A fire-fighting robot's water monitor turns on a vertical pipe; this part closes the top of the bearing housing, a ring of 68 mm bore and 102 mm outside, holds down the upper 40 x 68 x 15 mm bearing, which stands 7 mm above that ring, and carries the worm drive and the water swivel. Measured from the pipe's axis, the drive's open-bottomed grease case stands 3 mm above the bearing, with M5 screws at (26, ±34) and (-58.5, ±20), 5 mm dowels at (-26, 34) and (-58.5, -10) and an O-ring groove 74 mm across, while a 47.5 mm hub turns in the middle and two M8 screws at (0, ±51) pull upward with 377 N each. The gear teeth push sideways with up to 1,000 N, the air is damp, and 60 are needed a year.

The part has to locate a bearing, seal a grease case and take screws from above, so a flat plate does all three. Its thickness follows from the bearing: 7 mm to surround the ring that stands proud, plus a 3 mm lip over it, makes 10 mm. The lip's hole is 60 mm, which covers the outer ring's edge and clears the 47.5 mm hub.

Five countersunk M5 screws on a 92 mm circle go down into the housing. Their heads lie flush, because the case stands over some of them, and they stay outside the 74 mm groove. The M5 and M8 threads for the drive and the swivel are cut in the plate itself, so no nuts are needed underneath.

6061-T6 gives sound threads at low weight and is anodised against the damp. The outline is laser-cut, and the bearing seat is then milled. The dowel holes are reamed in one set-up with that seat, since together they fix the gears' centre distance.

The part in OpenSCAD (millimetres):

```openscad
// Pan plate.

$fn = 96;
eps = 0.01;

CLEAR = 5.5;  // M5
LIP_T = 3;
CASE_SCREWS = [[-34, -26], [34, -26], [-20, 58.5], [20, 58.5]];
CASE_DOWELS = [[34, 26], [-10, 58.5]];
CASE_DOWEL = [5, 16];
PAN_BEARING = [40, 68, 15];  // two 6008
PAN_LOW = 1;
PAN_SPAN = 50;
PAN_HIGH = PAN_LOW + PAN_SPAN + PAN_BEARING[2];
PAN_PLATE_T = 10;
PAN_FACE = PAN_HIGH + LIP_T;
PAN_PLATE_Z = PAN_FACE - PAN_PLATE_T;
PAN_PLATE_SCREWS = [for (a = [0:72:288]) [46 * cos(a), 46 * sin(a)]];
PAN_PLATE = [[-68, -40], [-20, -62], [18, -62], [55, -20], [55, 20], [18, 62], [-20, 62], [-68, 43]];
HEAD_SCREWS = [[0, -51], [0, 51]];

PAN_CASE_SCREWS = [for (p = CASE_SCREWS) [-p[1], p[0]]];
PAN_CASE_DOWELS = [for (p = CASE_DOWELS) [-p[1], p[0]]];

// Plain holes through the plate.
module holes(points, d) {
    for (p = points)
        translate([p[0], p[1], PAN_PLATE_Z - eps])
            cylinder(d = d, h = PAN_PLATE_T + 2 * eps);
}

// For the heads of ISO 10642 screws.
module countersinks(points, d) {
    depth = 0.62 * d + 0.05;
    for (p = points)
        translate([p[0], p[1], PAN_FACE - depth])
            cylinder(r1 = d / 2, r2 = 1.12 * d + 0.05 + eps, h = depth + eps);
}

module rounded(points, radius) {
    offset(r = radius) offset(delta = -radius) polygon(points);
}

difference() {
    translate([0, 0, PAN_PLATE_Z])
        linear_extrude(PAN_PLATE_T) rounded(PAN_PLATE, 10);

    // Bearing seat, with the lip above it
    translate([0, 0, PAN_PLATE_Z - eps])
        cylinder(d = PAN_BEARING[1], h = PAN_HIGH - PAN_PLATE_Z + eps, $fn = 192);
    holes([[0, 0]], 60, $fn = 192);

    holes(PAN_PLATE_SCREWS, CLEAR);
    countersinks(PAN_PLATE_SCREWS, 5);
    holes(PAN_CASE_SCREWS, 5);
    holes(PAN_CASE_DOWELS, CASE_DOWEL[0]);
    holes(HEAD_SCREWS, 8);
}
```
